- Bridges two neighbouring contacts of a transformer's tap switch and moves on to the next pair when the switch is turned, with the supply off.
- Radii are from the switch's axis. The contacts are 10 mm round pins at radius 64, 15° apart.
- An insulating post, 24 mm across with its centre at radius 43, stands inside this part and carries it round.
- From the post a sprung plunger pushes outward with 20 N. Its round tip is 2.6 mm thick, with its end rounded by 1 mm, and must keep this part at its height.
- The rotor's plate lies 4.2 mm below the plunger's axis, the contacts' deck 9 mm above it.
- At an end tap, the next phase's nearest pin is 52.5° away. Bare metal of two phases must stay 30 mm apart, for a 75 kV impulse.
- 16.7 A continuous, 416 A for 2 s.
- Mineral oil up to 100 °C.
- Three per switch; 1,500 a year.

A ring needs no alignment: pressed outward, it finds the middle between two pins by itself, and rolling brings fresh surface to the contact.

Its 32 mm outside is set by the impulse test. The ring then rests with its centre at radius 44.2, which leaves 30 mm to the next phase; 34 mm would leave 29. In crossing a pin it moves inward by 1.2 mm. The 28 mm bore clears the post both there and at rest.

It is turned from copper tube and silver plated, for low resistance at light pressure. The section is 8 mm high and 2 thick, about 14 mm² beside the groove. A fault gives 416 / 14 = 30 A/mm², or some 12 K in 2 s.

Inside runs a groove 3 mm wide and 0.6 deep. The plunger's tip sits in it, so the ring can roll but rises only some 0.5 mm off the rotor's plate. The outer edges are rounded by 0.8 mm.

The part in CadQuery (millimetres):

```python
"""Contact ring. It rolls over the fixed contacts and settles between two; the plunger's lip runs in its groove.
The origin is the ring's own centre, not the switch's axis."""

import cadquery as cq

RING_D = 32
RING_BORE = 28
RING_H = 8
RING_GROOVE_W, RING_GROOVE_DEPTH = 3, 0.6

result = (
    cq.Workplane("XY")
    .circle(RING_D / 2)
    .extrude(RING_H / 2, both=True)
    .edges("%CIRCLE")
    .fillet(0.8)
    .cut(cq.Workplane("XY").circle(RING_BORE / 2).extrude(RING_H / 2, both=True))
    .cut(cq.Workplane("XY").circle(RING_BORE / 2 + RING_GROOVE_DEPTH).extrude(RING_GROOVE_W / 2, both=True))
)
```
